- Holds one end of the gas spring that stands a steering tiller upright. One lug stands on a flat steel plate below, one on the tiller's steel column above.
- Datum: the face it stands on, and the spring's centre plane.
- The spring's eye is 9.6 mm wide, 20 mm outside, with a 10 mm bore. Its centre sits 28 mm off that face.
- A shoulder screw carries the eye: shoulder 10 mm in diameter and 10 mm long, then 10 mm of M8 thread. 
- Spring force 450 N; the spring swings as the tiller moves.
- Outdoors, occasional knocks.
- Needed: 400 a year.

A single plate beside the eye is enough for 450 N, and the spring can be fitted from the open side. The plate starts 5 mm from the spring's centre plane, so the 10 mm shoulder leaves the eye 0.4 mm of side play.

The thread sets the thickness: 10 mm takes the whole M8 thread, so no nut is needed. The screw bends with 450 x 5 = 2.3 N m, about 85 MPa at the thread's root.

In side view the lug is a triangle. It is rounded at 12 mm about the hole, which leaves 8 mm of steel round the thread, and spreads to a 44 mm foot. There the spring's 12.6 N m gives only 4 MPa; the length is for the weld.

It is laser-cut from S355, then drilled and tapped. One shape serves both ends.

The part in FreeCAD (millimetres):

```python
"""Spring lug, drawn lying flat: it stands on the face y = 0, and the spring's centre plane is z = 15."""

import math
import FreeCAD as App
import Part
from FreeCAD import Vector

PLATE = 10
LUG_H = 28

# The sides run from the ends of the foot, tangent to the round head
half_foot = 22
head_r = 12
normal = math.atan2(LUG_H, -half_foot) - math.acos(-head_r / math.hypot(half_foot, LUG_H))
x = head_r * math.cos(normal)
y = LUG_H + head_r * math.sin(normal)

foot_left = Vector(-half_foot, 0, 0)
foot_right = Vector(half_foot, 0, 0)
head_right = Vector(x, y, 0)
head_left = Vector(-x, y, 0)

outline = Part.Wire([
    Part.LineSegment(foot_left, foot_right).toShape(),
    Part.LineSegment(foot_right, head_right).toShape(),
    Part.Arc(head_right, Vector(0, LUG_H + head_r, 0), head_left).toShape(),
    Part.LineSegment(head_left, foot_left).toShape(),
])
p = Part.Face(outline).extrude(Vector(0, 0, PLATE))

# Through hole along z
p = p.cut(Part.makeCylinder(8 / 2, PLATE + 2, Vector(0, LUG_H, -1)))

result = p
Part.show(result)
```
